- Floor of a robot hand's motor housing; it passes the whole hand's load to the arm. Origin at the centre of its underside, z up into the hand.
- Below: an adapter disc, 100.9 mm across and 6 thick, must lie flush. Its M4 screws come up at (±12, ±43); a 3 mm pin at (0, -43) stands 3 out of it.
- Above: two upright frames, 6 thick, stand at z = 16, centred on y = ±35. M3 screws from below enter them at x = ±22.
- A circuit board, 92 x 52, lies at z = 10 on M2.5 screws at (±42, ±22). Its solder pins need 2 beneath.
- Covers with 2.5 walls start at z = 14. Outside they measure 120 x 109, with 23 mm corner cuts, rounded.
- A cable clip needs an M3 thread in the -x edge at z = 5.
- Load: 8 N m of bending. Dry room, 40 a year.

The plate is a stack of flat levels reached from two sides, so I mill it from 6061 plate in two set-ups. Only the clip's thread needs a third position, in a drilling jig.

The load path is short. Adapter screws and frame screws sit 13 mm apart in solid metal, 10 mm thick between the adapter's seat and the frames' feet. In its worse direction, bending of 8 N m pulls each frame screw with only 8 / (2 × 0.044) = 91 N. Those screws are countersunk from the adapter's side, so the disc still lies flat.

The board sits in a 95 x 55 mm pocket. Its floor is cut 2 mm lower except for four corner lands at the screws. Above the adapter that would leave a 2 mm skin which carries nothing, so a 74 x 42 mm window opens it.

The outline follows the covers up to z = 14. The last 2 mm step in by 2.7 mm: the cover's wall and 0.2 mm of play. This step locates both covers.

CAD program (build123d, mm):

```python
"""Base plate."""

from collections import namedtuple
from functools import cache
from math import sqrt
from build123d import *

PLAY = 0.2  # beside a printed face
PITCH = {1.6: 0.35, 2: 0.4, 2.5: 0.45, 3: 0.5, 4: 0.7, 6: 1, 8: 1, 12: 1}  # M8 and M12 are fine threads
CLEARANCE = {1.6: 1.8, 2: 2.4, 2.5: 2.9, 3: 3.4, 4: 4.5, 6: 6.6, 8: 8.5}
SUNK_HEAD = 2.24  # ISO 10642, in diameters
SUNK = 0.2  # a countersunk head lies so far under the adapter's seat
HULL_W = 120
HULL_D = 109
HULL_CORNER = 23
HULL_EDGE = 15
HULL_WALL = 2.5
COVER_Z = 14
LOOM_CLIP_Z = 5
ADAPTER_R = 50.5
ADAPTER_T = 6
ADAPTER_SCREW_XY = (12, 43)
ADAPTER_DOWEL_XY = (0, -43)
BASE_T, BRIDGE_Z, BRIDGE, BRIDGE_SCREW_XY, BASE_WINDOW, BASE_CORNER = 16, 10, (92, 52), (42, 22), (74, 42), 5.5
BRIDGE_RELIEF, BRIDGE_LAND = 2, 3  # the room under the board, and how far its four lands reach in from their screws
GRID_T = 6
GRID_Y = 38
GRID_FOOT_X = 22
ON_PLANE = (Align.CENTER, Align.CENTER, Align.MIN)
OVER = Rot(180, 0, 0)  # turns a piece over
AGAINST_X = Rot(0, -90, 0)
DRILL_POINT = 0.3  # in diameters
Drilling = namedtuple("Drilling", "at d depth finish size length sink", defaults=(None, 0, 0, 0))


def plain(places, d, depth):
    return [Drilling(at, d, depth) for at in places]


def sunk(places, screw, depth, below=0.0):
    return [Drilling(at, CLEARANCE[screw], depth + 0.5, sink=SUNK_HEAD * screw + 2 * below) for at in places]


def tapped(places, screw, length):
    return [Drilling(at, round(screw - PITCH[screw], 2), length + 2 * PITCH[screw], "tap", screw, length) for at in places]


def outline(points, plane=Plane.XY):
    """A closed sketch through (u, v) points. A third number chamfers that corner; a negative one rounds it."""
    with BuildSketch(plane) as sketch:
        with BuildLine():
            Polyline([p[:2] for p in points], close=True)
        make_face()
        for u, v, size in (p for p in points if len(p) > 2):
            corner = sketch.vertices().sort_by_distance((u, v, 0))[0]
            if size > 0:
                chamfer(corner, size)
            else:
                fillet(corner, -size)
    return sketch.sketch


def rounded_plan(size, corner, at=(0, 0)):
    with BuildSketch() as plan:
        with Locations(at):
            RectangleRounded(*size, corner)
    return plan.sketch


def section(points):
    """The half section of a round piece, as (radius, z) points."""
    return outline(points, Plane.XZ)


@cache
def hole_shape(d, depth, finish, size, length, sink):
    mouth = (size or d) / 2
    points = [(0, 1), (sink / 2 + 1, 1), (mouth, mouth - sink / 2)] if sink else [(0, 0), (mouth, 0)]
    if finish:
        points += [(mouth, -length), (d / 2, -length)]
    with BuildPart() as hole:
        revolve(section([*points, (d / 2, -depth), (0, -depth - DRILL_POINT * d)]), Axis.Z)
    return hole.part.solid()


def drill(holes):
    """Cuts the holes in the piece that is being built."""
    add([hole.at * hole_shape(*hole[1:]) for hole in holes], mode=Mode.SUBTRACT)


def rods(places, radius, low, high, mode=Mode.ADD):
    """A cylinder along the Z of each place, in the piece that is being built."""
    with Locations([at * Pos(0, 0, low) for at in places]):
        Cylinder(radius, high - low, align=ON_PLANE, mode=mode)


def corners_of(xy, z, turn=Location()):
    return [Pos(i * xy[0], j * xy[1], z) * turn for j in (1, -1) for i in (1, -1)]


def lowered(places, by):
    return [at * Pos(0, 0, -by) for at in places]


def hull_plan(inset, rounded=True):
    with BuildSketch() as plan:
        Rectangle(HULL_W - 2 * inset, HULL_D - 2 * inset)
        chamfer(plan.vertices(), HULL_CORNER - inset * (2 - sqrt(2)))
        if rounded:
            fillet(plan.vertices(), HULL_EDGE - inset)
    return plan.sketch


ADAPTER_SCREWS = corners_of(ADAPTER_SCREW_XY, 0, OVER)
ADAPTER_DOWEL = Pos(*ADAPTER_DOWEL_XY, ADAPTER_T)  # lets the hand go on one way only
GRID_FOOT_SCREWS = corners_of((GRID_FOOT_X, GRID_Y - GRID_T / 2), ADAPTER_T, OVER)
BASE_POCKET = BRIDGE[0] + 3, BRIDGE[1] + 3
BASE_RELIEFS = (BASE_POCKET[0], 2 * (BRIDGE_SCREW_XY[1] - BRIDGE_LAND)), (2 * (BRIDGE_SCREW_XY[0] - BRIDGE_LAND), BASE_POCKET[1])
RELIEF_CORNER = 2.2
LOOM_CLIP = Pos(-HULL_W / 2, 0, LOOM_CLIP_Z) * AGAINST_X
BASE_HOLES = (tapped(lowered(ADAPTER_SCREWS, ADAPTER_T), 4, BASE_T - ADAPTER_T + 1.5) + sunk(GRID_FOOT_SCREWS, 3, BASE_T - ADAPTER_T, SUNK)
              + tapped(corners_of(BRIDGE_SCREW_XY, BRIDGE_Z), 2.5, BRIDGE_Z - ADAPTER_T + 1) + plain([ADAPTER_DOWEL * OVER], 3.1, 4) + tapped([LOOM_CLIP], 3, 5.5))


@cache
def make_base_plate():
    with BuildPart() as plate:
        extrude(hull_plan(0), COVER_Z)
        extrude(hull_plan(HULL_WALL + PLAY), BASE_T)
        rods([Location()], ADAPTER_R, 0, ADAPTER_T, Mode.SUBTRACT)
        extrude(Pos(0, 0, BRIDGE_Z) * rounded_plan(BASE_POCKET, BASE_CORNER), BASE_T, mode=Mode.SUBTRACT)
        for size in BASE_RELIEFS:
            extrude(Pos(0, 0, BRIDGE_Z) * rounded_plan(size, RELIEF_CORNER), -BRIDGE_RELIEF, mode=Mode.SUBTRACT)
        extrude(rounded_plan(BASE_WINDOW, BASE_CORNER), BASE_T, mode=Mode.SUBTRACT)
        drill(BASE_HOLES)
    return plate.part


result = make_base_plate()
```
